Each end of this tool changer arm takes a 5.4 kg CAT 40 holder, centred 260.35 mm from the turning axis, with a 63.5 mm flange and a 60° V-groove of 56.4 mm root; holders enter sideways as the arm swings. A hub with a 42 mm pilot and eight 5/16-18 screws on a 56 mm circle joins the arm at the axis. In each half a latch 17 mm wide and 18 mm high slides lengthwise, 24.5 mm off the centre line and 235 to 185 mm out; its 6.35 mm rod, 11 mm below the top, carries a spring and ends at an upright 22 mm plunger 49 mm out. A cover over latch and rod takes four 1/4-20 screws, in pairs 27 mm apart, 68 and 207 mm out. The plunger rises 6 mm, until its 25.3 mm foot meets the arm; a spring cap below it takes two 1/4-20 screws 37 mm apart. An M6 grease nipple feeds the latch from below, 203 mm out. A 19 mm wide key opposite the opening, held by one 1/4-20 screw, enters the holder's slot with its 15.8 mm nose. The arm may sweep 335 mm in radius, sees coolant, and must take 1,400 N down at one seat. Build rate: 1,500 a year.

Bending and wear at the seats ask for a strong steel that hardens locally, so the arm is milled from 42CrMo4 plate, 600 x 100 x 25.4 mm.

Each hook has a half-round seat of 32.4 mm radius, which clears the flange by 0.65 mm. A ridge inside it, with a 3.2 mm crest at 28.6 mm radius, enters the V-groove and carries the tool. The tip beyond the holder is only about 7 mm thick, so the arm sweeps 301 mm.

The latch runs in a channel open at the top. A 10 mm web left across it gives the spring and the rod's collar something to bear on.

Four 38.1 mm windows in each half remove 1.8 kg that would have to be lifted and swung. Between hub and hook the weakest section is beside the plunger, where about 36 mm of width remains: 1,400 x 211 / 3,900 = 76 MPa.

The halves repeat at 180°, and all features open up or down, so two set-ups suffice.

The model, in build123d:

```python
"""Arm."""

import math
from build123d import *

M6 = (6, 1)
UNC_1_4 = (6.35, 1.27)
UNC_5_16 = (7.94, 1.411)
LEAD_IN = 0.5
EDGE_BREAK = 0.3  # on cut edges that a hand meets
ARM_T, ARM_W, REACH, TIP = 25.4, 50, 260.35, 300
HOOK_CORNER, TIP_X = 277, (-25, 6)
HEEL = [(40, -224), (45, -211), (45, -153), (ARM_W, -128)]
ARM_EDGE = 1
ARM_CORNER = 0.5  # the radius of the upright corners at hooks, heels and key seats
GROOVE_GAUGE, GROOVE_PIN = 72.72, 7.14  # over two pins in the 60 degree V-groove of ASME B5.50 CAT 40
GROOVE_APEX = GROOVE_GAUGE / 2 - 1.5 * GROOVE_PIN
SEAT_R, RIDGE_R, RIDGE_Z, RIDGE_FLANK, RIDGE_PLAY = 32.4, 28.6, -6.1, 30, 0.2
RIDGE_CREST = round(2 * (RIDGE_R - GROOVE_APEX) * math.tan(math.radians(RIDGE_FLANK)) - RIDGE_PLAY, 1)
RIDGE_BASE = RIDGE_CREST + 2 * (SEAT_R - RIDGE_R) * math.tan(math.radians(RIDGE_FLANK))
RIDGE_END_R = 4.2
WINDOW_D, WINDOW_PITCH, WINDOW_X = 38.1, 50.8, -25
WINDOWS = [(WINDOW_X, -WINDOW_PITCH * k) for k in (1, 2, 3, 4)]
KEY_W = 19
KEY_SEAT = 15.5
KEY_X = -40
KEY_MOUTH = [(-ARM_W, s * KEY_W / 2 - REACH) for s in (-1, 1)]
SLIDE_X = 24.5
SLIDE_W = 17
SLIDE_H = 18
WEB, ROD_ROOM_END, CHANNEL_R = (-112, -102), -78, 3.2
ROD_SLOT = 6.7
ROD_SLOT_DEPTH = 14.5
SLIDE_COVER_HOLES = [(x, y) for y in (-207, -68) for x in (-13.5, 13.5)]
NIPPLE_Y = -203
PLUNGER_Y, PLUNGER_D, PLUNGER_L, PLUNGER_TRAVEL, PLUNGER_FOOT = -49, 22, 44.45, 6, (25.3, 2)
CAP_PITCH = 18.5
CAP_ANGLE = 24
PLUNGER_ROOM = 25.5
HUB_PILOT = 42
HUB_PCD = 56
HUB_SCREWS = 8
HUB_THREAD = 15.5
FLANGE_Z = 21.5
TAP_DEPTH = 14
HANG = (Align.CENTER, Align.CENTER, Align.MAX)
UP = (0, 0, 1)
DOWN = (0, 0, -1)


def polar(r, angle, centre=(0, 0)):
    return centre[0] + r * math.cos(math.radians(angle)), centre[1] + r * math.sin(math.radians(angle))


def ring_of(count, pcd, first=0, centre=(0, 0)):
    return [polar(pcd / 2, first + 360 * k / count, centre) for k in range(count)]


def both(points):
    """Points of the arm's near half, and their twins on the far half."""
    return [*points, *((-x, -y) for x, y in points)]


def at_z(z, points):
    return [(x, y, z) for x, y in points]


def facing(way, points):
    """Places whose z points out of a face."""
    return [Location(Plane(p, z_dir=way)) for p in points]


CAP_HOLES = [polar(CAP_PITCH, CAP_ANGLE + a) for a in (0, 180)]
ARM_COVER_HOLES = both([(SLIDE_X + x, y) for x, y in SLIDE_COVER_HOLES])
ARM_CAP_HOLES = both([(SLIDE_X + x, PLUNGER_Y + y) for x, y in CAP_HOLES])
HUB_HOLES = ring_of(HUB_SCREWS, HUB_PCD, 180 / HUB_SCREWS)


def drill(way, points, d, depth):
    with Locations(*facing(way, points)):
        Cylinder(d / 2, depth, align=HANG, mode=Mode.SUBTRACT)


def lead_in(way, points, d, size=LEAD_IN, below=0):
    with Locations(*[place * Pos(0, 0, -below) for place in facing(way, points)]):
        Cone(d / 2 - size, d / 2 + size, 2 * size, align=HANG, mode=Mode.SUBTRACT)


def tap_drill(thread):
    return round(thread[0] - thread[1] + 0.01, 1)


def tap(way, points, thread, depth):
    """Blind tapped holes, drilled 2.5 pitches deeper than the thread."""
    drill(way, points, thread[0], depth)
    drill(way, points, tap_drill(thread), depth + 2.5 * thread[1])


def arm_outline():
    with BuildSketch() as outline:
        with BuildLine():
            for s in (1, -1):
                hook = [(-ARM_W, -HOOK_CORNER), (TIP_X[0], -TIP), (TIP_X[1], -TIP), (TIP_X[1], -REACH - SEAT_R), (0, -REACH - SEAT_R)]
                Polyline(*[(s * x, s * y) for x, y in hook])
                ThreePointArc(*[(s * x, s * y) for x, y in (polar(SEAT_R, a, (0, -REACH)) for a in (270, 180, 90))])
                Polyline(*[(s * x, s * y) for x, y in [(0, SEAT_R - REACH), *HEEL, (ARM_W, HOOK_CORNER)]])
        make_face()
    return outline.sketch


def seat_ridge():
    """The rib that enters the holder's V-groove, about the tool's axis."""
    with BuildPart() as ridge:
        with BuildSketch(Plane.YZ) as section:
            half = [(SEAT_R + 0.5, RIDGE_BASE / 2), (SEAT_R, RIDGE_BASE / 2), (RIDGE_R, RIDGE_CREST / 2)]
            Polygon(*[(r, RIDGE_Z + h) for r, h in half], *[(r, RIDGE_Z - h) for r, h in half[::-1]], align=None)
        revolve(section.sketch, axis=Axis.Z, revolution_arc=180)
        drill(UP, [(0, s * (SEAT_R - RIDGE_END_R - 0.02), 0) for s in (-1, 1)], 2 * RIDGE_END_R, ARM_T)
    return ridge.part


PLUNGER_Z = FLANGE_Z - PLUNGER_L

with BuildPart() as arm:
    extrude(arm_outline(), amount=ARM_T, dir=DOWN)
    chamfer(arm.edges().group_by(Axis.Z)[-1] + arm.edges().group_by(Axis.Z)[0], ARM_EDGE)
    with Locations(*[Rot(0, 0, a) * Pos(0, -REACH) for a in (0, 180)]):
        add(seat_ridge())
    drill(UP, at_z(0, both(WINDOWS)), WINDOW_D, ARM_T)
    for way, z in ((UP, 0), (DOWN, -ARM_T)):
        lead_in(way, at_z(z, both(WINDOWS)), WINDOW_D, ARM_EDGE)
    drill(UP, [(0, 0, 0)], HUB_PILOT, ARM_T)
    lead_in(DOWN, [(0, 0, -ARM_T)], HUB_PILOT)
    for end in (Plane.XY, Plane.XY.rotated((0, 0, 180))):
        with BuildSketch(end):
            with Locations((-ARM_W, -REACH)):
                Rectangle(ARM_W, KEY_W)
        extrude(amount=-KEY_SEAT, mode=Mode.SUBTRACT)
        with BuildSketch(end):
            for y0, y1 in ((-REACH, WEB[0]), (WEB[1], ROD_ROOM_END)):
                with Locations((SLIDE_X, (y0 + y1) / 2)):
                    RectangleRounded(SLIDE_W, y1 - y0, CHANNEL_R)
        extrude(amount=-SLIDE_H, mode=Mode.SUBTRACT)
        with BuildSketch(end):
            with Locations((SLIDE_X, (WEB[0] + PLUNGER_Y) / 2)):
                Rectangle(ROD_SLOT, PLUNGER_Y - WEB[0])
        extrude(amount=-ROD_SLOT_DEPTH, mode=Mode.SUBTRACT)
    corners = both([(TIP_X[1], -TIP), (TIP_X[1], -REACH - SEAT_R), HEEL[0], *KEY_MOUTH])
    fillet([e for e in arm.edges().filter_by(Axis.Z) if any(math.dist((e.center().X, e.center().Y), p) < 0.01 for p in corners)], ARM_CORNER)
    rims = arm.edges().filter_by(Axis.X).group_by(Axis.Z)[-1]
    chamfer([e for e in rims if abs(abs(e.center().Y) - REACH) < KEY_W], EDGE_BREAK)
    plungers = both([(SLIDE_X, PLUNGER_Y)])
    drill(UP, at_z(0, plungers), PLUNGER_D, ARM_T)
    drill(DOWN, at_z(-ARM_T, plungers), PLUNGER_ROOM, ARM_T + PLUNGER_Z + PLUNGER_FOOT[1] + PLUNGER_TRAVEL)
    drill(UP, at_z(0, both([(KEY_X, -REACH)])), UNC_1_4[0], ARM_T)
    drill(UP, at_z(0, both([(SLIDE_X, NIPPLE_Y)])), M6[0], ARM_T)
    tap(UP, at_z(0, ARM_COVER_HOLES), UNC_1_4, TAP_DEPTH)
    tap(DOWN, at_z(-ARM_T, ARM_CAP_HOLES), UNC_1_4, TAP_DEPTH)
    tap(DOWN, at_z(-ARM_T, HUB_HOLES), UNC_5_16, HUB_THREAD)

result = arm.part
```
